- Catches metal vapour from the arc inside a vacuum interrupter. Each of three interrupters has one on the moving stem and one on the fixed stem, all the same piece: 6,000 a year.
- Moving stem, 24 mm in diameter: the shield seats under a 27 mm shoulder, the datum. Directly below follows the end of a thin bellows, 40 mm outside and 29 mm in the bore, with air inside it and vacuum outside. The shield must guard the bellows' upper end, and close the gap between bellows and stem.
- Fixed stem, also 24 mm: the shield seats under a 36 mm collar, and catches vapour that comes up along the stem.
- The moving shield travels up 9 mm, and up to 5 mm more, through a 54 mm opening that begins 3 mm above the datum.
- High vacuum for life; joined in a brazing furnace.

One shallow cup serves both stems. It is drawn from 1 mm stainless 304, which bears the furnace and gives off little gas in vacuum. At 6,000 a year a drawing die pays, and a cup 14 mm high and 46 mm across is drawn in one stroke.

The diameter lies between two neighbours. Inside, 44 mm leaves 2 mm round the bellows; outside, 46 mm leaves 4 mm as the cup rises through the 54 mm opening. The skirt covers the last 13 mm of the bellows and moves with it, so the cover stays the same through the stroke.

The hole is 24.1 mm, a close gap for braze on the 24 mm stem. On the moving stem the floor is also part of the vacuum wall: it bridges the ring between the stem and the bellows' 29 mm bore, and is brazed to both.

The bellows must lie flat on that floor, and this sets the inside bend. A bend of 3 mm, which the first stroke can draw, leaves a flat only 38 mm across, so that the bellows' 40 mm rim rides 0.17 mm up the bend, too wide a gap for a sure vacuum braze. The inside bend is therefore 1.5 mm, which gives a flat of 41 mm; a second stroke sets it.

The part in build123d (millimetres):

```python
"""End shield, drawn upside down: Z = 0 is the floor's outer face, which seats under the stem's shoulder or collar, and the skirt, which hangs down in place, points to +Z."""

from math import atan2, cos, degrees, radians, sin
from build123d import *

def polar(radius, angle, about=(0, 0)):
    return (about[0] + radius * cos(radians(angle)), about[1] + radius * sin(radians(angle)))


def heading(start, end):
    return degrees(atan2(end[1] - start[1], end[0] - start[0]))


SIDES = (-1, 1)
CUP_SHIELD_BEND = 1.5  # inside: it leaves a flat of 41 for the bellows' 40 mm end
SHIELD_THICK = 1
CUP_SHIELD_D, CUP_SHIELD_HIGH = 46, 14
STEM_D = 24


def half_section(points, plane=Plane.XZ):
    """A closed outline through points (u, v) or (u, v, corner radius)."""
    with BuildSketch(plane) as section:
        with BuildLine():
            Polyline(*[point[:2] for point in points], close=True)
        make_face()
        for u, v, radius in (point for point in points if len(point) == 3):
            fillet(section.vertices().sort_by_distance((u, v, 0))[0], radius)
    return section.sketch


def folded(middle, thick, radius, plane):
    """The section of a bent sheet, from the corners of its middle line and the inside radius."""
    ways = [heading(a, b) for a, b in zip(middle, middle[1:])]
    faces = {side: [] for side in SIDES}
    for point, before, after in zip(middle, [ways[0], *ways], [*ways, ways[-1]]):
        turn = (after - before + 180) % 360 - 180
        for side in SIDES:
            corner = polar(side * thick / 2 / cos(radians(turn / 2)), before + turn / 2 + 90, point)
            faces[side].append((*corner, radius if side * turn > 0 else radius + thick) if turn else corner)
    return half_section(faces[-1] + faces[1][::-1], plane)


diameter = CUP_SHIELD_D
high = CUP_SHIELD_HIGH
thick = SHIELD_THICK
hole = STEM_D + 0.1

wall = (diameter - thick) / 2
with BuildPart() as cup:
    revolve(folded([(hole / 2, thick / 2), (wall, thick / 2), (wall, high)], thick, CUP_SHIELD_BEND, Plane.XZ), Axis.Z)

result = cup.part
```
